- Main circuit board of a 53.5 V, 15 A mains converter, upright in a sheet-metal case with air blowing front to rear.
- Datum: the board's lower front corner; sizes run back and up.
- Space: a fan ends 5 mm in front; case walls lie 4 below and 122 up.
- Plug: DIN 41612 H15 at the rear, locks 233.2 back, 14.6 and 103.5 up.
- To be placed: a primary heat sink, 96 × 32, with four TO-247 devices 24 apart and feet 48 apart; a secondary one, 68 × 32, with two devices and feet 40 apart; a 110 g choke with two pins 24 apart; a 150 g transformer with primary and secondary pins 36 apart.
- Sinks are held by M3 screws from below.
- Mains and output sides must stay apart.
- 10,000 a year.

Mains enters at the rear plug and is led forward. From there power flows back through the transformer to the output devices at the rear, and the layout follows it. The board is 1.6 mm FR4, 236 × 118, etched and drilled.

The primary sink stands at the lower front, 10 to 106 back, in the fan's first air. The choke sits just below its rear half, about 20 mm from the leads of the boost devices. The transformer is centred 118 back and 97 up, its primary pins toward the front and its secondary pins toward the rear. The secondary sink starts 142 back, behind it, with its device leads on the upper side.

Seven 3.2 mm holes hold the board: four at the corners, and three between them that support the middle and the two heavy wound parts. Leads have 1.6 mm holes, the transformer's thicker pins 2.2. The holes for small components follow with the circuit's layout.

The model, in CadQuery:

```python
"""Power board, drawn lying flat: x runs back, y up, and the components stand on the +z face."""

import cadquery as cq

T = 1.5
RAIL_H = 23.5
FLOOR = RAIL_H + T
LEAD_HOLE = 1.6
LOCK_HOLE = 2.8
PLUG_LOCKS = [(0, -44.45), (0, 44.45)]
PLUG_EDGE = 2.76
H15 = [("dz"[n % 4 == 0], n) for n in range(4, 33, 2)]
H15_ROWS = {"z": -2.54, "d": -10.16}
CASE_H = 128
CASE_Z = FLOOR + CASE_H / 2
PCB, BOARD, BOARD_AT = 1.6, (236, 118), (45, 30)
BOARD_SCREWS = [(u, v) for u in (5, BOARD[0] - 5) for v in (5, BOARD[1] - 5)] + [(147, BOARD[1] - 5), (121, 5), (86, 76)]
PLUG_AT = (BOARD[0] - PLUG_EDGE, CASE_Z - BOARD_AT[1])
SPINE = 6
PAD_T = 0.5
SEAT_PITCH = 24
SINKS = {4: cq.Location((58, 38, PCB)), 2: cq.Location((176, 88, PCB), (0, 0, 1), 180)}  # by number of seats: primary, secondary
SINK_FEET = {4: 24, 2: 20}
TO247, LEG_Y = (-5.45, 0, 5.45), -PAD_T - 2.5
LEGS = [TO247, TO247, TO247[1:], TO247, TO247, TO247]  # half bridge, boost diode, boost MOSFET; ORing diode, output diode
CHOKE_AT, CHOKE_PINS = (92, 14), [(12, 0), (-12, 0)]
TRANSFORMER_AT, TRANSFORMER_PINS, WINDING_HOLE = (118, 97), [(-18, -8), (-18, 8), (18, 12), (18, 0), (18, -12)], 2.2


def rounds(points, d, at=(0, 0)):
    """Pins through the board's thickness, to cut holes with."""
    return cq.Workplane("XY", origin=(*at, 0)).pushPoints(points).circle(d / 2).extrude(PCB)


def on_board(at, points):
    """Points of a placed component, seen from above the board."""
    return [(at * cq.Location((x, y, 0))).toTuple()[0][:2] for x, y in points]


def contacts(kind, rows):
    """Where a connector's pins meet the board; contact 4 is at the top."""
    return [(rows[row], (16.5 - n) * 2.54) for row, n in kind]


def seats(count):
    """Along a heat sink: where the semiconductors are screwed on."""
    return [(i - (count - 1) / 2) * SEAT_PITCH for i in range(count)]


def sink_feet(count):
    return [(s * SINK_FEET[count], SPINE / 2) for s in (-1, 1)]


SEATS = [at * cq.Location((x, 0, 0)) for count, at in SINKS.items() for x in seats(count)]
SINK_SCREWS = [point for count, at in SINKS.items() for point in on_board(at, sink_feet(count))]


def make_processor_board():
    return (
        cq.Workplane("XY")
        .box(*BOARD, PCB, centered=False)
        .cut(rounds(BOARD_SCREWS, 3.2))
        .cut(rounds(PLUG_LOCKS, LOCK_HOLE, PLUG_AT))
    )


board = make_processor_board().cut(rounds(SINK_SCREWS, 3.2))
for seat, legs in zip(SEATS, LEGS):
    board = board.cut(rounds(on_board(seat, [(x, LEG_Y) for x in legs]), LEAD_HOLE))
for at, pins, d in ((PLUG_AT, contacts(H15, H15_ROWS), LEAD_HOLE), (CHOKE_AT, CHOKE_PINS, LEAD_HOLE), (TRANSFORMER_AT, TRANSFORMER_PINS, WINDING_HOLE)):
    board = board.cut(rounds(pins, d, at))

result = board
```
